The tray under a quadcopter carries its battery, its sensor box and a small circuit board. Datum: the aircraft's centre, nose toward −y, in mm.

- It hangs on four posts, 8 across with M3 threads, at (±41, −2) and (±41, 80).
- Battery: 64 wide, from y = −46 to 86, on a rubber pad. Two straps, 20 wide and 1.2 thick, pass down its sides and under the tray at y = −20 and 56.
- Sensor bracket: 70 wide, on top, with M3 screws from above at (±18, −59) and (±18, −70). It comes off without a spanner below.
- Circuit board: 32 × 54, centred at (52, −15), on standoffs below at ±11.5 and ±22.5 from its centre. Two leads rise from it at (54, −4) through a grommet for a 13 hole.
- At 3 g the battery weighs 24 N, and the sensor box 10 N at y = −97.
- 12 a year; keep it light.

Everything here bolts to one level, so a flat 2 mm sheet of 6061-T6 does it, laser-cut and anodised. The sensor box loads it most, since it hangs ahead of the posts: 10 × 95 N mm on about 64 mm³ at the front posts gives 15 MPa. The front window is the weaker place. The moment fades to nothing at the rear posts, so at y = 18 it is still 950 × 62/82 = 718 N mm, and the 36 mm of sheet left beside the window has 24 mm³. That gives 30 MPa, against a yield of 240 MPa.

The outline follows what it carries. It has a 70 mm nose for the bracket, a wing out to x = 68 over the circuit board, ears round the other posts, and a waist at x = ±38 between them.

The straps run through slots of 3 × 23 mm close beside the battery, so they pull straight down. The waist leaves 3.9 mm of metal outside the rear slots. Two windows of 40 × 16 mm under the battery save about 6 g.

The bracket's four holes are 4.2 mm, for clinch nuts, so its screws need only a key from above. Posts and standoffs get 3.4 mm holes, and the leads their 13 mm grommet hole.

The model, in build123d:

```python
"""Battery tray."""

from build123d import *

M3_CLEAR = 3.4
CLINCH_HOLE = 4.2
PLATE_GROMMET = 13
SHEET = 2
POST_X = 41
POST_Y = (-2, 80)
TRAY_HALF, TRAY_NOSE, TRAY_NOSE_HALF, TRAY_REAR, TRAY_CORNER = 47, -77, 35, 88, 3
TRAY_WAIST, TRAY_EAR = 38, 6
TRAY_WINDOWS, TRAY_WINDOW = (18, 75), (40, 16)
BATTERY = (64, 132, 58)
STRAP_THICK = 1.2
STRAP_Y = (-20, 56)
STRAP_SLOT = (3, 23)
SUPPLY_BOARD = (32, 54)
SUPPLY_AT = (52, -15)
SUPPLY_HOLES = (23, 45)
WING_HOLE = (54, -4)
BRACKET_X = 18
BRACKET_FOOT_Y = (-59, -70)


def grid(width, depth, x=0, y=0):
    return [(x + i * width / 2, y + j * depth / 2) for j in (-1, 1) for i in (-1, 1)]


POSTS = [(side * POST_X, y) for y in POST_Y for side in (-1, 1)]
BRACKET_FOOT = [(side * BRACKET_X, y) for y in BRACKET_FOOT_Y for side in (-1, 1)]

wing_x, (wing_front, wing_rear) = SUPPLY_AT[0] + SUPPLY_BOARD[0] / 2, (SUPPLY_AT[1] + k * SUPPLY_BOARD[1] / 2 for k in (-1, 1))
ear = [(TRAY_WAIST, POST_Y[1] - 2 * TRAY_EAR), (TRAY_HALF, POST_Y[1] - TRAY_EAR), (TRAY_HALF, TRAY_REAR)]
with BuildPart() as tray:
    with BuildSketch() as outline:
        Polygon((-TRAY_NOSE_HALF, TRAY_NOSE), (TRAY_NOSE_HALF, TRAY_NOSE), (TRAY_NOSE_HALF, wing_front), (wing_x, wing_front), (wing_x, wing_rear),
                (TRAY_WAIST, wing_rear + TRAY_EAR), *ear, *[(-x, y) for x, y in reversed(ear)], (-TRAY_WAIST, POST_Y[0] + 2 * TRAY_EAR),
                (-TRAY_HALF, POST_Y[0] + TRAY_EAR), (-TRAY_HALF, POST_Y[0] - TRAY_EAR), align=None)
        fillet(outline.vertices(), TRAY_CORNER)
        with Locations(*[(side * (BATTERY[0] + STRAP_THICK) / 2, y) for y in STRAP_Y for side in (-1, 1)]):
            SlotOverall(STRAP_SLOT[1], STRAP_SLOT[0], rotation=90, mode=Mode.SUBTRACT)
        with Locations(*[(0, y) for y in TRAY_WINDOWS]):
            SlotOverall(*TRAY_WINDOW, mode=Mode.SUBTRACT)
    extrude(amount=SHEET)
    with Locations(*POSTS, *grid(*SUPPLY_HOLES, *SUPPLY_AT)):
        Hole(M3_CLEAR / 2)
    with Locations(*BRACKET_FOOT):
        Hole(CLINCH_HOLE / 2)
    with Locations(WING_HOLE):
        Hole(PLATE_GROMMET / 2)

result = tray.part
```
